At the end of each arm of a toy drone a two-part housing encloses a motor and gear, and this is the upper half, 200,000 a year; the datum is the rotor axis at the height of the arm's centre line, x outward, and the lower half meets it at z 0. An 18 mm arm tube ends at x -40 with vertical screw holes at x -54 and -44, a 26 mm gear turns at z 13 to 16, a pinion at x -15 reaches z 17.4 and its shaft z 18, a motor screw at x -21 must be reached from above, and an 8 mm propeller stalk leaves upward, with the blades above z 35. An insert in the tube's end takes the screws; its wings, 17.8 mm wide and 1.3 mm thick at z 0, stand out to x -39.3, and leads leave the tube above them. A guard enters from outside with a root 34.8 mm wide and 4.5 mm high and a tongue 2 mm thick, fixed at 17.2 mm radius, ±35° from x; it takes knocks against walls, and about 6 W of motor heat must escape in hover.

This half has to cover the gear, clamp the tube and hold the guard, so a thin ABS skin of 1.2 mm will do, injection moulded with no slides.

The skin is about 45 mm wide over the gear and narrows to a neck with an 18.1 mm seat, 18 mm deep. A raised pad on the neck takes two screws into the tube.

Heat leaves through three windows 9.2 mm wide, at 0° and ±100°, and three slanted gills on each side above the motor. All of them are shaped so that the two mould halves shut on each other through them. A small hole over the motor screw lets a screwdriver in with the shell closed. The motor's other screw, at x -9, has no such hole, as it would be of no use: the gear lies between, and the openings in its web end at 9.4 mm radius, where a 3 mm screwdriver needs 10.5 mm. That screw is driven before the gear goes on.

The stalk passes a 9.6 mm hole in a collar, about 0.8 mm clear all round.

The guard's root fills a slot in the rim. Its tongue lies under two bosses that are tied to the wall over their whole width, so a knock goes into the skin and not into a free-standing post.

The model, in CadQuery:

```python
"""Upper pod shell."""

import math
import cadquery as cq

POD_WALL = 1.2
DRAFT = 1
PILOT = 1.6
CLEAR = 2.2
BOSS = 4.2
TUBE_D = 18
TUBE_SEAT = 18.1
TUBE_IN = 18
WING_HALF = 8.9
WING_T = 1.3
SLEEVE_SCREWS = (4, 14)  # from the mouth of a sleeve, and from the end of a tube
SLEEVE_R, BEAD_R, BEAD_W, PAD_W, PAD_TOP = 11, 11.9, 1.5, 4.8, 12.3
NECK_X = -58
POD_ROWS = [
    (NECK_X, 11, 11, 0.55, 11, 0.55), (-51, 11, 11, 0.55, 11, 0.55), (-44, 11, 11, 0.55, 11, 0.55), (-37, 11.5, 12.5, 0.55, 11, 0.58),
    (-30, 13.5, 16.5, 0.56, 10.8, 0.66), (-23, 17, 22, 0.6, 10.4, 0.75), (-16, 20.5, 26, 0.67, 10, 0.82), (-8, 22.4, 27.6, 0.74, 10, 0.85),
    (0, 22.8, 27.6, 0.76, 10, 0.85), (7, 21.8, 27.6, 0.73, 10, 0.85), (13, 19, 25.5, 0.68, 10, 0.82), (18, 14.2, 19.5, 0.62, 9, 0.76),
    (21, 8.6, 12, 0.58, 6.6, 0.66), (22.2, 4, 5.6, 0.55, 3.4, 0.6),
]
COLLAR_D, COLLAR_TOP, STALK_HOLE = 12.4, 29, 9.6
WINDOW_W, WINDOW_R, WINDOW_Z, WINDOW_ANGLES = 9.2, 16.8, 13, (0, 100, -100)
GILL_X, GILL_W, GILL_Z, GILL_SLANT = (-27.5, -23.5, -19.5), 1.1, 8, 14
GUARD_SCREW_R, GUARD_SCREW_ANGLE = 17.2, 35
MODULE = 0.4
PINION_TEETH = 11
GEAR_TEETH = 64
MOTOR_X = -MODULE * (PINION_TEETH + GEAR_TEETH) / 2
MOTOR_HOLES = 12
GUARD_H = 4.4
GUARD_ROOT_R = (20.8, 24.2)
GUARD_ROOT_HALF = 17.4
TONGUE_T = 2
X, Y, Z = cq.Vector(1, 0, 0), cq.Vector(0, 1, 0), cq.Vector(0, 0, 1)


def polar(radius, angle):
    return radius * math.cos(math.radians(angle)), radius * math.sin(math.radians(angle))


def both_sides(half):
    """The outline of a symmetric piece from the corners of its right half, front to back."""
    return [(x, -y) for x, y in half] + half[::-1]


GUARD_SCREWS = [polar(GUARD_SCREW_R, way * GUARD_SCREW_ANGLE) for way in (1, -1)]


def lean(height, draft=DRAFT):
    return abs(height) * math.tan(math.radians(draft))


def peg(at, d, length, draft=0.6):
    """A pin, boss or cored hole, d across where it starts; it narrows by the draft (a negative one widens)."""
    return cq.Solid.makeCone(d / 2, d / 2 - lean(length, draft), length, cq.Vector(at), Z)


def rod(at, d, length, way=Z):
    return cq.Solid.makeCylinder(d / 2, length, cq.Vector(at), way)


def pilot(at, depth):
    """The cored hole for a 2 mm thread-forming screw."""
    return peg(at, PILOT + lean(depth, 0.6), depth)


def block(x0, x1, y0, y1, z0, z1, draft, r=0.0):
    """A block of the given plan at z0, which narrows by the draft toward z1; r rounds its corners."""
    ends = []
    for z, d in ((z0, 0), (z1, lean(z1 - z0, draft))):
        corners = [(x0 + d, y0 + d, z), (x1 - d, y0 + d, z), (x1 - d, y1 - d, z), (x0 + d, y1 - d, z)]
        rim = cq.Wire.makePolygon([cq.Vector(c) for c in corners], close=True)
        ends.append(rim.fillet2D(r - d, rim.Vertices()) if r else rim)
    return cq.Solid.makeLoft(ends, True)


def turn(angle, x=0, y=0):
    return cq.Location(cq.Vector(x, y, 0), Z, angle)


def smoothed(rows):
    """Rows of numbers with their corners cut, so that a loft through them flows."""
    mix = lambda a, b, t: tuple(p + (q - p) * t for p, q in zip(a, b))
    return [rows[0], *(mix(a, b, t) for a, b in zip(rows, rows[1:]) for t in (0.25, 0.75)), rows[-1]]


def arch(middle, across, up, full, slope=0.03, skirt=0.0):
    """A closed D section on its flat side. full: 0.55 is an ellipse, 0.85 nearly square. skirt carries it on below that side."""
    tuck = across.normalized() * (slope * full * up.Length)
    crown = cq.Edge.makeSpline(
        [middle + across, middle + up, middle - across],
        tangents=[(up * full - tuck) * 3, across * (-3 * full), (up * full + tuck) * -3],
        parameters=[0, 1, 2],
        scale=False,
    )
    foot, drop = across + across.normalized() * (slope * skirt), up.normalized() * -skirt
    base = [across * -1, drop - foot, drop + foot, across] if skirt else [across * -1, across]
    return cq.Wire.assembleEdges([crown, *cq.Wire.makePolygon([middle + p for p in base]).Edges()])


def screw_pad(mouth, inward, side):
    """The raised pad that carries the two screws of a sleeve."""
    x0, x1 = sorted(mouth + inward * x for x in (SLEEVE_SCREWS[0] - PAD_W / 2 + 0.2, SLEEVE_SCREWS[1] + PAD_W / 2))
    return block(x0, x1, -PAD_W / 2 - 0.2, PAD_W / 2 + 0.2, side * (SLEEVE_R - 1.2), side * PAD_TOP, 4, PAD_W / 2)


def pod_body(side, inset=0.0):
    """The upper (1) or lower (-1) half of the pod's skin; with an inset, what lies that far inside it, from the tube's shoulder on."""
    rows = smoothed([(x, half, *(more[:2] if side > 0 else more[2:])) for x, half, *more in POD_ROWS])
    sections = []
    for before, (x, half, high, full), after in zip([rows[0], *rows], rows, [*rows[1:], rows[-1]]):
        wide, tall = ((after[k] - before[k]) / (after[0] - before[0]) for k in (1, 2))
        mean = (wide + tall) / 2
        shift = inset * mean / math.hypot(1, mean)
        slope = 0.03 + 0.005 * max(high - SLEEVE_R, 0)
        half, high = half + wide * shift - inset * math.hypot(1, wide), high + tall * shift - inset * math.hypot(1, tall)
        sections.append(arch(X * (x + shift), Y * half, Z * (side * high), full, slope, 1 if inset else 0))
    body = cq.Solid.makeLoft(sections)
    return body.intersect(block(NECK_X + TUBE_IN + 1.2, 40, -40, 40, -2 * side, 40 * side, DRAFT)) if inset else body


def pod_neck(side):
    """Bead, side ridges and screw pad of a neck."""
    ridges = (
        cq.Workplane("XY")
        .polyline(both_sides([(NECK_X + 0.5, BEAD_R - 0.2), (-39, BEAD_R + 0.2), (-31, 14), (-22, 16.6)]))
        .close()
        .extrude(0.9, both=True)
    )
    return (
        cq.Workplane(obj=rod((NECK_X - 0.2, 0, 0), 2 * BEAD_R, BEAD_W + 0.2, X))
        .union(screw_pad(NECK_X, 1, side))
        .union(ridges)
        .intersect(cq.Workplane(obj=block(NECK_X - 0.19, 0, -30, 30, 0, side * 14, 0.7)))
    )


def neck_bore():
    """The tube's seat, the way for the leads through its shoulder, the slot for the insert's wings, and the screw holes."""
    wing_slot = cq.Workplane("XY", origin=(NECK_X + TUBE_IN + 1, 0, 0)).box(4, 2 * WING_HALF + 0.2, WING_T + 0.2)
    return [
        rod((NECK_X - 1, 0, 0), TUBE_SEAT, TUBE_IN + 1, X),
        rod((NECK_X, 0, 0), TUBE_D - 2.6, TUBE_IN + 3, X),
        wing_slot,
        *(rod((NECK_X + x, 0, -15), CLEAR, 30) for x in SLEEVE_SCREWS),
    ]


def radial_pad(angle, width, z0, z1):
    """A screw boss that is tied to the pod's wall over its whole width."""
    return block(GUARD_SCREW_R - width / 2, 28, -width / 2, width / 2, z0, z1, -0.6, width / 2 - 0.1).moved(turn(angle))


def pod_openings():
    """Windows, gills and screwdriver hole of the upper shell. The motor's other screw lies under the gear."""
    windows = [block(WINDOW_R, 30, -WINDOW_W / 2, WINDOW_W / 2, WINDOW_Z, 32, -DRAFT).moved(turn(a)) for a in WINDOW_ANGLES]
    gills = [
        block(-GILL_W / 2, GILL_W / 2, *sorted((way * 0.4, way * 12)), GILL_Z, 26, -2.5).moved(turn(way * GILL_SLANT, x, way * (20.2 + 0.42 * x)))
        for x in GILL_X
        for way in (1, -1)
    ]
    return [*windows, *gills, peg((MOTOR_X - MOTOR_HOLES / 2, 0, 16), 3.4, 14, draft=-3)]


def guard_slot():
    slot = block(8, 30, -GUARD_ROOT_HALF - 0.45, GUARD_ROOT_HALF + 0.45, -1, GUARD_H + 0.2, 3)
    return slot.cut(peg((0, 0, -2), 2 * GUARD_ROOT_R[0] - 0.6, 8, draft=-DRAFT))


baffles = [block(WINDOW_R - 1.3, 26, -WINDOW_W / 2 - 1.2, WINDOW_W / 2 + 1.2, WINDOW_Z, 29, -DRAFT).moved(turn(a)) for a in WINDOW_ANGLES]
bosses = [radial_pad(way * GUARD_SCREW_ANGLE, BOSS - 0.2, TONGUE_T, 29) for way in (1, -1)]
shell = (
    cq.Workplane(obj=pod_body(1))
    .union(pod_neck(1))
    .union(peg((0, 0, COLLAR_TOP - 3), COLLAR_D, 3, draft=3))
    .cut(pod_body(1, POD_WALL).cut(*baffles, *bosses))
)
pilots = [pilot((x, y, 0), TONGUE_T + 6) for x, y in GUARD_SCREWS]
for tool in [*neck_bore(), guard_slot(), rod((0, 0, 20), STALK_HOLE, 12), *pod_openings(), *pilots]:
    shell = shell.cut(tool)

result = shell
```
